This is what the operator holds when he steers the hanging lifter. It closes the front end of the handle, between two solid steel bars that are each 20 mm square and 440 mm apart, centre to centre. The three form one rigid, painted frame.

He wears work gloves and may pull, push or lean on it with 400 N, at worst in the middle. Its surfaces should run level with the side bars, without a step to catch a glove. One is needed per lifter, 100 a year.

The gap between the side bars is 440 − 20 = 420 mm, so that is the length, sawn square at both ends for welding. A 20 × 20 × 2 tube in S235 runs level with the bars, and its rounded corners suit a gloved hand.

If its ends were free to turn, 400 N in the middle would give 400 × 420 / 4 = 42 N·m and about 75 MPa, vent hole included. The yield is 235 MPa, so solid bar would only add weight at the far end of the handle.

Welding the tube to two solid bars shuts it at both ends. A 5 mm hole in the middle of the lower wall lets the hot air escape, and faces down so that dust does not fall in.

CAD program (build123d, mm):

```python
"""Grip bar."""

from collections import namedtuple
from build123d import *

Tube = namedtuple("Tube", "w h wall")  # hollow sections, with corners of twice the wall
VENT_D = 5
RAIL = 20
GRIP = Tube(20, 20, 2)
RAIL_X = 220
BAR_LENGTH = 2 * RAIL_X - RAIL


def rod(d, start, end, on=Plane.XY, mode=Mode.ADD):
    with BuildSketch(on.offset(start)) as circle:
        Circle(d / 2)
    extrude(circle.sketch, end - start, mode=mode)


def bore(d, start, end, on=Plane.XY):
    rod(d, start, end, on, Mode.SUBTRACT)


def hollow_section(tube, length, on=Plane.YZ):
    with BuildSketch(on) as section:
        RectangleRounded(tube.w, tube.h, 2 * tube.wall)
        RectangleRounded(tube.w - 2 * tube.wall, tube.h - 2 * tube.wall, tube.wall, mode=Mode.SUBTRACT)
    extrude(section.sketch, length / 2, both=True)


with BuildPart() as bar:
    hollow_section(GRIP, BAR_LENGTH)
    bore(VENT_D, -GRIP.h / 2, 0)

result = bar.part
```
